The grinder's covers hang on a tube frame with six levelling feet. At four of them the foot's M16 stud has to be held beside a cross bar, and this part does that.

The bar is 40 mm square steel tube with a 3 mm wall. Take its underside as datum. The stud stands upright, 15 mm in front of the bar's face, and its end reaches 38.5 mm up. At the front two feet it stands 3 mm past the bar's end, where a corner post of the same tube continues that face. A lock nut 8 mm high tightens against the part from below. At the rear a floor plate lies on top of the bar, so nothing may rise above 40 mm there.

The frame and what it carries weigh an estimated 860 kg. On an uneven floor two feet may bear it all: 860 x 9.81 / 2 = 4.2 kN each. The feet are turned out to level the machine. Yearly need: 480.

A 3 mm tube wall holds only one and a half turns of M16, so the stud needs solid metal beside the bar. I use a block of S235, sawn from 30 mm square bar and welded to the tube's face. At the front it lies across both bar and post.

With the stud 15 mm from that face, a 30 mm square puts the thread in the middle and leaves 7 mm of steel round it. The block is 40 mm high. That makes it flush with the bar at both ends: the floor plate lies flat over it, and the lock nut gets a level face below.

The thread runs right through. If a foot is turned out by 20 mm, 18.5 mm still engage, more than the stud's diameter.

The load's offset gives 4200 x 0.015 = 63 N m, which the weld takes over the full 40 mm of height. The thread is tapped after welding, so heat can't distort it, and the block is painted with the frame.

The part in build123d (millimetres):

```python
"""Foot block."""

from build123d import *

TUBE = 40
FOOT_BLOCK = 30
ADD, CUT = Mode.ADD, Mode.SUBTRACT
ON_BASE = (Align.CENTER, Align.CENTER, Align.MIN)


def span(size, middle=0):
    return (middle - size / 2, middle + size / 2)


def mid(limits):
    return sum(limits) / 2


def length(limits):
    return abs(limits[1] - limits[0])


def block(xs, ys, zs, mode=ADD):
    with Locations((mid(xs), mid(ys), mid(zs))):
        Box(length(xs), length(ys), length(zs), mode=mode)


def disc(d, zs, mode=ADD, at=((0, 0),)):
    with Locations(*[(p[0], p[1], min(zs)) for p in at]):
        Cylinder(d / 2, length(zs), align=ON_BASE, mode=mode)


with BuildPart() as part:
    block(span(FOOT_BLOCK), span(FOOT_BLOCK), (0, TUBE))
    disc(16, (0, TUBE), CUT)

result = part.part
```
